On the charging base of a robotic mower, this arm presses a contact rod against the mower's nose. It lives outdoors in sun and rain. We need 20,000 a year.

Datum: the pivot, a vertical 3 mm pin, centre-grooved to ISO 8742, in 3.2 mm holes of the base's head. x points away from the mower, y outward, z up from the middle of the arm's slot.

- Slot in the base's head: 11 mm high. The head's wall stands behind the pivot, at x = 7.1 at the arm's foot (z = -5), and leans back 7.5° from there. It must stop the arm after 6° of forward swing.
- Spring: 7 mm outside, 5.6 inside, at y = 20. Docked, it ends at x = -10 and pushes forward with 5 N.
- Contact rod: 4 mm thick, an arc of 68 mm radius about x = 37.6, y = 46.3, at z = 4. Its legs turn down, straight from z = 0, at (-20.6, 10.8) and (-28.4, 63.2). A nut goes on the inner leg from below.

The mower pushes on the rod with about 3 N near y = 32.

The loads are small, so sunlight and shape decide. ASA keeps its colour and toughness outdoors, and injection moulding forms every feature from above and below without slides. One strip needs its own draft for this: the lower mould half forms the underside of the spring's peg, and a back wall drafted like the rest would lean 0.06 mm against its pull. Under the peg the wall therefore leans 3° the other way, which also lets the two mould halves part there without rubbing. It is 1.9 mm thick at its foot.

In plan the arm is a crescent. Its front face follows the rod's back, at 65.95 mm radius at the foot and, with 1° of draft, 0.2 mm behind the rod at the rod's height. The mower's 3 N therefore goes through the legs into the ears; the face only backs the rod in a harder knock. Two ears, 5 mm high, take the legs in 4.1 mm holes and leave room for the bends above them; the inner one is also the nut's seat.

The arm is 10 mm high, which leaves about 1 mm of play in the slot. It is hollowed from below to walls of 2.2 mm and a roof of 2.4 mm, with a boss round the pivot. The pivot hole is 3.0 mm, so the pin grips here by the ridges at its middle and turns in the head. A hole of 2.9 mm would be too tight: the pin's plain shank alone would stretch the bore by 0.1 / 2.9 = 3.4%, about the strain at which ASA yields, and in time the boss could crack and let the pin drop.

A 4 × 2.8 mm peg holds the spring; its diagonal of 4.9 mm fits inside the coil. On the other side of the pivot, a tail 16 mm long meets the head's wall at 6° and is the stop.

CAD program (CadQuery, mm):

```python
"""Left charging arm, drawn where it stands on the base: the pivot is at x = 448, y = 68, and the middle of the slot at z = 97."""

import math
import cadquery as cq

SIDES = (1, -1)
HINGE_PIN = 3.0
HULL = [
    [(-121, 0, 30), (-113, 126, 30), (-60, 157, 30), (45, 159, 30), (85, 158, 30), (150, 153, 30), (188, 150, 30), (220, 189, 30), (300, 190, 30), (350, 189, 30), (390, 173, 30), (413, 131, 30), (428, 62, 30), (432, 0, 30)],
    [(-119, 0, 110), (-111, 124, 110), (-59, 155, 110), (45, 157, 110), (85, 156, 110), (150, 151, 110), (192, 147, 110), (232, 186, 118), (300, 187, 104), (350, 186, 96), (388, 171, 88), (411, 130, 80), (426, 61, 80), (430, 0, 80)],
    [(-117, 0, 165), (-109, 122, 165), (-58, 153, 165), (45, 155, 160), (85, 154, 155), (150, 149, 152), (218, 143, 150), (267, 181, 163), (315, 180, 155), (354, 176, 146), (385, 160, 137), (406, 127, 127), (421, 58, 127), (425, 0, 127)],
    [(-114, 0, 185), (-106, 118, 185), (-56, 150, 190), (45, 153, 190), (85, 151, 190), (152, 145, 184), (235, 136, 178), (242, 136, 179), (300, 131, 171), (349, 123, 165), (378, 115, 160), (396, 101, 155), (411, 51, 151), (415, 0, 150)],
    [(-109, 0, 200), (-100, 108, 200), (-36, 130, 233), (42, 146, 236), (90, 146, 231), (159, 140, 226), (210, 134, 220), (255, 127.5, 213), (300, 120.5, 204), (346, 113, 192), (372, 105, 182), (388, 89, 175), (402, 45, 171), (406, 0, 170)],
    [(-100, 0, 205), (-92, 92, 205), (-47, 95, 244), (43, 101, 250), (83, 132, 239), (156, 123, 236), (200, 115, 231), (242, 106.5, 224), (285, 97, 215), (330, 85, 204), (358, 73, 196), (380, 61, 189), (386, 30, 189), (388, 0, 189)],
    [(-93, 0, 202), (-86, 85, 202), (-42, 86, 231), (50, 90, 232), (90, 118, 227), (156, 111, 224), (199, 104, 220), (241, 96.5, 214), (284, 87.5, 206), (327, 76.5, 197), (353, 65, 191), (372, 53, 185), (377, 26, 185), (379, 0, 185)],
]
WINDOW_Y = 99.0
WINDOW_Z = 100.5
CONTACT_FACE = 2.0
HEAD_Z = 38.0
HEAD_X = (448.0, 522.3)
HEAD_LEAN = 7.5
ARM_PIVOT, ARM_Z, ARM_R, ARM_SWING, ARM_SPRING_Y, ARM_BACK = (448.0, 68.0), (92.0, 102.0), 68.0, 6.0, 88.0, 438.0
ROD_D = 4.0
ROD_Z = 101.0
ROD_BEND = 4.0
ROD_ANGLES = (169.0, 208.0)


def slope(length, degrees):
    return abs(length) * math.tan(math.radians(degrees))


def polar(radius, degrees):
    return radius * math.cos(math.radians(degrees)), radius * math.sin(math.radians(degrees))


def turned(*points):
    """A solid of revolution about z, from its (radius, z) outline."""
    return cq.Workplane("XZ").polyline(points).close().revolve(360, (0, 0, 0), (0, 1, 0))


def peg(d, root, tip, draft=1.0):
    """A drafted boss or core, d across at its tip."""
    return turned((0, root), (d / 2 + slope(tip - root, draft), root), (d / 2, tip), (0, tip))


def bore(d, mouth, end, lead=0.4):
    """A plain hole with a lead-in at its mouth."""
    way = math.copysign(lead, end - mouth)
    return turned((0, mouth), (d / 2 + lead, mouth), (d / 2, mouth + way), (d / 2, end), (0, end))


def block(xs, ys, root, tip, draft=1.0):
    """A drafted block, of the given size at its root."""
    less = slope(tip - root, draft)
    length, width = xs[1] - xs[0], ys[1] - ys[0]
    return (
        cq.Workplane("XY", origin=(sum(xs) / 2, sum(ys) / 2, root))
        .rect(length, width)
        .workplane(offset=tip - root)
        .rect(length - 2 * less, width - 2 * less)
        .loft(ruled=True)
    )


def span(half, middle=0.0):
    return middle - half, middle + half


def window_plane():
    """The flat of the nose that carries a charging contact; z points out of the shell."""
    a, b, c = (cq.Vector(*p) for p in (HULL[1][11], HULL[1][12], HULL[2][11]))
    normal = (c - a).cross(b - a).normalized()
    x = a.x - ((WINDOW_Y - a.y) * normal.y + (WINDOW_Z - a.z) * normal.z) / normal.x
    return cq.Plane(origin=(x, WINDOW_Y, WINDOW_Z), xDir=a - b, normal=normal)


def head_face_x(z):
    """The side of the head that faces the mower leans back."""
    return HEAD_X[0] + slope(z - HEAD_Z, HEAD_LEAN)


ARM_MID = sum(ARM_Z) / 2


def arm_centre():
    """Centre of the left arm's curve, on which its rod touches the mower's contact."""
    plane = window_plane()
    off = plane.origin + plane.zDir * (CONTACT_FACE + ROD_D / 2)
    centre = off + plane.yDir * ((ROD_Z - off.z) / plane.yDir.z) + cq.Vector(plane.zDir.x, plane.zDir.y, 0).normalized() * ARM_R
    return centre.x, centre.y


def on_arm(radius, degrees):
    (cx, cy), (x, y) = arm_centre(), polar(radius, degrees)
    return cx + x, cy + y


ROD_HALF, ARM_TAIL = (ROD_ANGLES[1] - ROD_ANGLES[0]) / 2, 16.0


def rod_place():
    return cq.Location((*arm_centre(), ROD_Z), (0, 0, 1), sum(ROD_ANGLES) / 2)


def rod_leg(way):
    """Where a leg of the rod comes down, about the centre of its curve."""
    return cq.Vector(*polar(ARM_R, way * ROD_HALF)) + cq.Vector(*polar(ROD_BEND, way * (ROD_HALF + 90)))


def arm_face():
    """The left arm in plan: a crescent, a boss at the pivot and a tail that is its stop."""
    (px, py), face = ARM_PIVOT, ARM_R - ROD_D / 2 - 0.05
    tail = head_face_x(ARM_Z[0]) - ARM_TAIL * math.sin(math.radians(ARM_SWING)) + 0.12
    front = [on_arm(face, a) for a in (162, 190, 228)]
    back = [(tail - 4, py - ARM_TAIL), (tail, py - ARM_TAIL), (tail, py), (px - 1, ARM_SPRING_Y - 6), (ARM_BACK, ARM_SPRING_Y - 5.5), (ARM_BACK, ARM_SPRING_Y + 6)]
    plan = (
        cq.Workplane("XY", origin=(0, 0, ARM_Z[0]))
        .moveTo(*front[0])
        .threePointArc(front[1], front[2])
        .polyline(back, includeCurrent=True)
        .threePointArc(on_arm(face - 13, 180), on_arm(face - 7, 162))
        .close()
        .val()
    )
    plan = plan.fillet2D(2.5, sorted(plan.Vertices(), key=lambda v: v.Center().y)[-2:])
    corners = [
        min(plan.Vertices(), key=lambda v: (v.Center() - cq.Vector(*corner, ARM_Z[0])).Length)
        for corner in (front[2], back[-2], back[-1])
    ]
    plan = plan.fillet2D(1, corners)
    return cq.Workplane("XY", origin=(0, 0, ARM_Z[0])).add(plan).toPending()


def arm_hollow():
    """Pockets from below, round the boss of the pivot."""
    boss = peg(HINGE_PIN + 4, ARM_Z[1], ARM_Z[0]).translate((*ARM_PIVOT, 0))
    return arm_face().offset2D(-2.2).extrude(ARM_Z[1] - ARM_Z[0] - 2.4, taper=1).cut(boss)


def make_left_arm():
    low, ledge, underside = ARM_Z[0], ROD_Z - ROD_BEND, ARM_MID - 1.4
    legs = [(rod_place() * cq.Location(rod_leg(way))).toTuple()[0][:2] for way in SIDES]
    arm = arm_face().extrude(ARM_Z[1] - low, taper=1).cut(arm_hollow())
    # under the spring's peg the wall is drafted for the lower mould half
    arm = arm.cut(block((ARM_BACK - 0.3, ARM_BACK + 4), span(2 + slope(underside - low, 3), ARM_SPRING_Y), low, underside, draft=3))
    for leg in legs:
        arm = arm.union(peg(ROD_D + 3.6, low, ledge).translate((*leg, 0)))  # ears for the rod
    arm = arm.union(block((ARM_BACK - 1, ARM_BACK + 4), span(2, ARM_SPRING_Y), underside, ARM_MID + 1.4))  # the spring's peg
    rod_holes = cq.Workplane("XY", origin=(0, 0, low)).pushPoints(legs).circle(ROD_D / 2 + 0.05).extrude(ledge - low)
    return arm.cut(rod_holes).cut(bore(HINGE_PIN, ARM_Z[1], low, 0.3).translate((*ARM_PIVOT, 0)))


result = make_left_arm()
```
